Make the main plate of a scraper's left wing, which gathers manure on its inner side and swings about an upright hinge. Lengths run along the wing from the hinge axis and heights from the floor. It joins a 54 mm hinge tube between 49 and 190 mm high, clears a hinge ear that reaches 34 mm along below that tube, and is gripped by the fork of a 9.5 mm stop plate, 111 mm high, from 48 to 148 mm. A 3.4 mm angle will close its outer side, 44 mm out and from 76 to 155 mm high; a 50.8 mm wear tube stands at its tip, centred at 1,105 mm; and a 68 mm high rubber strip is held by M8 screws 46 mm high. A post may catch the tip with 2.1 kN crosswise, in wet slurry; 80 a year.

The tip load bends the wing with 2.1 kN × 0.98 m = 2.06 kN m where the fork ends. The sections are not symmetrical, so they also bend askew, which these stresses include. A folded plate alone would reach about 740 MPa, so it is shaped to form a box with the closing angle, at about 184 MPa in the angle's lower corner. S355 leaves a margin of 1.9.

I take 4.76 mm sheet with one bend. A 50 mm flange at 160 mm height points outward and covers the angle, while the manure slides along a flat inner face. The lower edge stays 25 mm above the floor, and the rubber does the rest.

At the root, one notch clears the hinge ear and a slot lets the stop plate through. At the tip, a tongue without a flange runs on beside the wear tube for its weld. Five 9 mm holes, 232 mm apart, hold the rubber. The blank is laser-cut, its edges are broken by hand, and the welded wing is galvanised.

The model, in OpenSCAD:

```openscad
// Left wing.

$fn = 96;

T5 = 4.76;
T10 = 9.53;
T16 = 15.88;
EDGE_BREAK = 0.4;  // on open edges of plates that are too large to tumble
BEND_R = 8;  // inside bend radius
CLEAR_8 = 9;  // clearance hole, ISO 273 medium
WING_BUSH = [35, 41, 30, 47, 3];
BEAM_H = 76.2;
BEAM_Z = 73;
BLADE_Z = 25;
STRIP_SCREW_Z = 46;
FLAP_Z = BEAM_Z + BEAM_H / 2;
SUPPORT_Z = 30;
KNUCKLE_D = 53.975;
KNUCKLE_Z = SUPPORT_Z + T16 + WING_BUSH[4] + 0.1;
WING_L = 1130;
WING_H = 160;
WING_FLANGE = 50;
RING_D = 50.8;
BACK_Y = 48;
WING_SCREWS = [for (k = [0:4]) 100 + 232 * k];

root = KNUCKLE_D / 2;
end = WING_L - RING_D;
half = T10 / 2 + 0.2;
corner_r = 6;
bend_x = -T5 / 2 + BEND_R + T5;  // bend axis
bend_z = WING_H - BEND_R - T5;
eps = 0.01;

// Thickness of the sheet where its outline is set in by c.
function thick(c) = T5 - 2 * EDGE_BREAK + 2 * c;

// Web, bend and flange, with broken edges.
module folded_sheet() {
    length = end - root;

    // web
    hull()
        for (c = [0, EDGE_BREAK])
            translate([-thick(c) / 2, root + c, BLADE_Z + c])
                cube([thick(c), length - 2 * c, bend_z - BLADE_Z - c + eps]);

    // bend
    translate([bend_x, end, bend_z])
        rotate([90, 0, 0])
            rotate([0, 0, 90])
                rotate_extrude(angle = 90)
                    hull()
                        for (c = [0, EDGE_BREAK])
                            translate([BEND_R + EDGE_BREAK - c, c])
                                square([thick(c), length - 2 * c]);

    // flange
    hull()
        for (c = [0, EDGE_BREAK])
            translate([bend_x - eps, root + c, WING_H - T5 + EDGE_BREAK - c])
                cube([WING_FLANGE - T5 / 2 - bend_x + eps - c, length - 2 * c, thick(c)]);
}

// Lies beside the wear ring.
module tongue() {
    top = WING_H - 18;
    rotate([90, 0, 90])
        hull()
            for (c = [0, EDGE_BREAK])
                linear_extrude(thick(c), center = true) {
                    translate([end - 10, BLADE_Z + c])
                        square([10, top - BLADE_Z - 2 * c]);
                    for (z = [BLADE_Z + corner_r, top - corner_r])
                        translate([WING_L - 15 - corner_r, z])
                            circle(corner_r - c);
                }
}

// Cuts a convex (y, z) shape through the web and breaks its edges on both faces.
module web_cut() {
    rotate([90, 0, 90])
        for (side = [0, 1])
            mirror([0, 0, side])
                hull() {
                    translate([0, 0, -eps])
                        linear_extrude(T5 / 2 - EDGE_BREAK + eps)
                            children();
                    translate([0, 0, T5 / 2 + eps])
                        linear_extrude(eps)
                            offset(delta = EDGE_BREAK + eps)
                                children();
                }
}

// From the hinge at the origin along +y; its flange points outward.
module right_wing() {
    difference() {
        union() {
            folded_sheet();
            tongue();
        }

        // knuckle
        web_cut()
            hull() {
                translate([root - 1, BLADE_Z - 1])
                    square([1, KNUCKLE_Z + 3 - BLADE_Z + 1]);
                translate([root - 1, BLADE_Z - 1])
                    square([52 - root + 1, 1]);
                translate([52 - corner_r, KNUCKLE_Z + 3 - corner_r])
                    circle(corner_r);
            }

        // flap
        web_cut()
            translate([root - 1, FLAP_Z - half])
                square([BACK_Y - root + 1, 2 * half]);

        // strip screws
        for (y = WING_SCREWS)
            translate([0, y, STRIP_SCREW_Z])
                rotate([0, 90, 0])
                    cylinder(d = CLEAR_8, h = T5 + 2, center = true);
    }
}

mirror([1, 0, 0])
    right_wing();
```
